A CNC lathe, up to 4,300 kg with its coolant, stands on four M24 levelling screws, and this part carries one screw on a concrete workshop floor. Measured up from the floor, the screw's flat end stands at 30 mm and the underside of the machine's foot at 115 mm; the screw is plain and 20 mm in diameter for its last 18 mm, with a 1 mm chamfer at the tip, and it turns under load during levelling without slipping off sideways. If the frame rocks on two diagonal screws, each carries 4,300 × 9.81 / 2 = 21 kN; oil and coolant lie on the floor, and 2,400 pieces are needed a year.

The load arrives on a small screw end and has to leave over a much larger patch of concrete. A base of 100 mm diameter presses the floor with 21,000 / 7,854 = 2.7 MPa. The screw's end has a flat of 18 mm, so it presses the part with 21,000 / 254 = 83 MPa, which C45 takes without hardening.

The screw stands in a blind socket, 20.5 mm wide and 15 mm deep. The 0.5 mm of play lets it turn, and the socket's wall keeps it from sliding off. Its plain end is 18 mm long, so the thread stays 3 mm above the rim. Under the socket 30 mm of steel remain, and from 24 mm up a cone widens down to the base, whose edge is 12 mm thick.

The piece is round about one axis, so it is turned from a sawn blank. It is blackened against the wet floor.

CAD program (OpenSCAD, mm):

```openscad
// Levelling pad, drawn on its side: x = 0 is the face on the floor, and x points up from it.

$fn = 180;

length = 45;
base_d = 100;
rim = 12;           // height of the base's cylindrical rim
rim_fillet = 3;
neck_x = 24;        // where the steep cone meets the slender one
neck_d = 56;
top_d = 46;
bore_d = 20.5;
bore_floor = 30;

// Angle between the rim and the steep cone
slope = atan2((base_d - neck_d) / 2, neck_x - rim);
fillet_x = rim - rim_fillet * tan(slope / 2);
fillet_steps = 16;

// Revolves a closed profile of [radius, x] about the x axis.
module turn(profile) {
    rotate([0, 90, 0])
        rotate_extrude()
            polygon(profile);
}

turn(concat(
    [[0, 0], [base_d / 2, 0]],
    [for (i = [0 : fillet_steps])
        let (a = slope * i / fillet_steps)
        [base_d / 2 - rim_fillet + rim_fillet * cos(a), fillet_x + rim_fillet * sin(a)]],
    [
        [neck_d / 2, neck_x],
        [top_d / 2, length],
        [bore_d / 2, length],
        [bore_d / 2, bore_floor],
        [0, bore_floor]
    ]
));
```
